- Removable cover over electrics in a bench machine that dispenses silicone; drips must wipe off.
- Datum: x from the machine's centreline, y from its front edge, z from the bench.
- Finished surface at z 130. Supports at z 128.8: a front ledge at y 66 to 69.5, and cross members 40 mm wide at y 135, 320 and 495.
- Left: the next cover ends at x 24.85.
- Right: a table bed's foot stands at x 163.8. Its edge reaches over to x 161, with its underside at z 130.3.
- Rear panel's outer face at y 590, with M4 threads at x 60 and 130, z 118.5.
- Must come out toward the rear while the table bed stays in place, and must be bonded to earth through its screws.
- Quantity: 120 a year.

A 1.2 mm sheet fills the height between supports and finished surface exactly. I take brushed 304 stainless: cured silicone peels off it, and bare metal gives the earth bond that paint would prevent.

The panel is 138.35 mm wide. That leaves 0.3 mm to the next cover and to the bed's foot, so it slides without binding. Its right edge runs 2.5 mm under the bed's overhang, which covers the gap from drips and holds that edge down. The longest free span is 145 mm, between two cross members.

One bend at the rear turns an 18 mm flange down over the rear panel. Two 4.5 mm holes in it take the only screws. Laser cutting and one bend need no dedicated tool.

The model, in build123d:

```python
"""Deck right."""

from build123d import *

SIDES = (-1, 1)  # left and right station
RIGHT = (1, 0, 0)
REAR = (0, 1, 0)
CUT = Mode.SUBTRACT
CLEAR = {3: 3.4, 4: 4.5, 5: 5.5, 6: 6.6}
DECK_Z, DECK_T, DECK_SEAM_X = 130, 1.2, 25
SEAM_Y, REAR_Y, PANEL_T = 66, 588.5, 1.5
DECK_FLANGE = 18
DECK_SCREW_X = (60, 130, 305, 395)
DECK_SCREW_Z = 118.5
MODULE_X = 220
BED_FEET = (31, 56.2)
DECK_PLAY = 0.3


def seat(at, way):
    """A place whose z axis points the given way."""
    return Location(Plane(origin=at, z_dir=way))


def section(plane, outline, *voids):
    """A profile's section, as a sketch on that plane."""
    with BuildSketch(plane) as sketch:
        Polygon(*outline, align=None)
        for void in voids:
            Polygon(*void, align=None, mode=CUT)
    return sketch.sketch


def turned(profile):
    """A solid of revolution about z from (diameter, z) corners."""
    with BuildPart() as part:
        revolve(section(Plane.XZ, [(d / 2, z) for d, z in profile]), Axis.Z)
    return part.part


def bored(points, face, steps):
    """Stepped holes under the points, on a face that looks the given way; steps: (diameter, depth) corners."""
    tool = turned([(0, 0), *[(d, -z) for d, z in steps], *([(0, -steps[-1][1])] if steps[-1][0] else [])])
    with Locations(*[seat(p, face) for p in points]):
        add(tool, mode=CUT)


def drilled(points, face, d, depth):
    bored(points, face, [(d, 0), (d, depth)])


def side_at(x):
    return Plane.YZ.offset(x)


DECK_HOLES = [(s * x, DECK_SCREW_Z) for s in SIDES for x in DECK_SCREW_X]
DECK_EDGE = BED_FEET[1] + DECK_PLAY


def bent_strip(plane, outside, t, radius):
    """The section of a bent sheet whose outer face runs through these corners, bending to the left."""
    steps = [(Vector(*b) - Vector(*a)).normalized() for a, b in zip(outside, outside[1:])]
    lefts = [Vector(-s.Y, s.X) for s in steps]
    inside = [Vector(*p) + t * sum(lefts[max(k - 1, 0):k + 1], Vector()) for k, p in enumerate(outside)]
    with BuildSketch(plane) as strip:
        with BuildLine():
            FilletPolyline(*outside, radius=radius + t)
            FilletPolyline(*inside, radius=radius)
            Line(outside[0], inside[0])
            Line(outside[-1], inside[-1])
        make_face()
    return strip.sketch


x0 = DECK_SEAM_X + DECK_PLAY / 2
x1 = MODULE_X - DECK_EDGE

back = REAR_Y + PANEL_T + DECK_T
with BuildPart() as deck:
    extrude(bent_strip(side_at(x0), [(back, DECK_Z - DECK_FLANGE), (back, DECK_Z), (SEAM_Y + DECK_PLAY, DECK_Z)], DECK_T, DECK_T), amount=x1 - x0, dir=RIGHT)
    drilled([(x, back, z) for x, z in DECK_HOLES if x0 < x < x1], REAR, CLEAR[4], DECK_T)

result = deck.part
```
